- An upright tie that stops a cantilevered equipment deck from sagging away from the mast that lifts it.
- Datum: the deck floor's top, the front face of the steel back plate, and the deck's centre plane.
- The back plate rises 305 mm. A steel cross wall stands 672 mm ahead and is 200 mm high at the centre. Floor, plate and wall can all be welded.
- Bending moment: 1.25 kN m at the back plate, falling to 0.45 kN m at the cross wall. Two beams under the floor share it.
- Equipment stands 25 mm away on one side and 40 mm on the other.
- A mains lead crosses 618 mm ahead and 65 mm up, in a grommet that needs a 40 mm hole.
- 12 a year, dusty air.

The gap between the equipment is narrow but tall, so a thin plate on edge uses it best. I make it 3 mm thick and 300 mm high at the back plate. Even without the beams it would see 1.25 kN m / (3 × 300² / 6 mm³) = 28 MPa.

The moment falls toward the front, so the top edge slopes down to 125 mm at the cross wall. There the stress is 450,000 / 7,800 = 58 MPa, still low for S235. A constant 300 mm would add weight to the lift for nothing.

The grommet's hole leaves 45 mm of plate below it and more than that above. One flat laser-cut blank is welded along the floor and at both ends, which also keeps the thin plate from buckling.

CAD program (FreeCAD, mm):

```python
"""Deck web. Ties the floor to the back plate.

Drawn where it stands in the machine, x forward and z up: the brief's datum lies at x = -298, y = 0, z = 1075.
"""

import FreeCAD as App
import Part
from FreeCAD import Vector

PLATE, HEAVY = 10, 12
FLOOR_Z = 80
SOLE_Z = FLOOR_Z + HEAVY
MAST_X = -420
MAST_FOOT_T = 15  # thickness of the plate under the mast
FOOT_Z = SOLE_Z + MAST_FOOT_T
MAST = [(140, FOOT_Z, 1560), (160, 135, 1590), (180, 150, 1620), (200, 165, 1650)]  # side, bottom and top when stowed
MAST_FRONT = MAST_X + MAST[3][0] / 2
BEAM_Z = 1012
BEAM_H = 60
DECK_T = 3
DECK_FLOOR = BEAM_Z + BEAM_H + DECK_T
BACK_X, BACK_TOP = MAST_FRONT + HEAVY, 1380
WALL_X = 374
WEB_HOLE = (320, 1140)
Y = Vector(0, 1, 0)


def slab(y, points, amount):
    """Outline in x and z, extruded from y toward -y."""
    corners = [Vector(x, y, z) for x, z in points]
    return Part.Face(Part.makePolygon(corners + corners[:1])).extrude(Y * -amount)


web = slab(DECK_T / 2, [(BACK_X + PLATE, DECK_FLOOR), (WALL_X, DECK_FLOOR), (WALL_X, 1200), (BACK_X + PLATE, BACK_TOP - 5)], DECK_T)
web = web.cut(Part.makeCylinder(40 / 2, DECK_T, Vector(WEB_HOLE[0], DECK_T / 2, WEB_HOLE[1]), -Y))

result = web
Part.show(result)
```
